The hull of a small tracked vehicle is a folded steel trough, open at both ends. Removable covers close it. We need the piece that bridges the trough and receives the cover screws, at three places: front bottom, rear bottom and rear top.

- The trough is 444 mm wide inside, with 4 mm inner bend radii at the floor.
- Covers are 3 mm thick, held by M6 × 12 screws at 69 and 207 mm to each side of the centre line.
- At the bottom, the screw line is 23 mm above the inner floor, and up to 75 mm of height is free.
- At the top, the screw line is 23 mm below this part's upper edge, which carries a foam strip 6 mm wide.
- Stones strike the covers; mud and rain reach them.
- 900 a year, preferably one design for all places.

One bar can serve all three places if its screw line is in the middle. With 23 mm asked from the lower edge in one case and from the upper edge in the other, the height becomes 46 mm.

It is 444 mm long, to meet both walls for welding, and so ties the open end of the trough together. The 5 mm corner radius clears the 4 mm bends at the floor.

Thickness is 6 mm. That gives each M6 thread one diameter of engagement, and the foam strip a seat of its full width. A 12 mm screw passes the 3 mm cover and fills the thread. Tapping the bar directly avoids loose nuts inside a closed hull.

S235 is cut by laser, then drilled and tapped at the four places. No bend is needed.

The model, in CadQuery:

```python
"""End bar."""

import cadquery as cq

HULL_X = 226
HULL_T = 4
END_BAR = (46, 6)
END_SCREW_X = (-207, -69, 69, 207)

result = (
    cq.Workplane("XY", origin=(0, 0, -END_BAR[1]))
    .box(2 * (HULL_X - HULL_T), END_BAR[0], END_BAR[1], centered=(True, True, False))
    .edges("|Z")
    .fillet(HULL_T + 1)
    .faces(">Z")
    .workplane(origin=(0, 0, 0))
    .pushPoints([(x, 0) for x in END_SCREW_X])
    .hole(6)
)
```
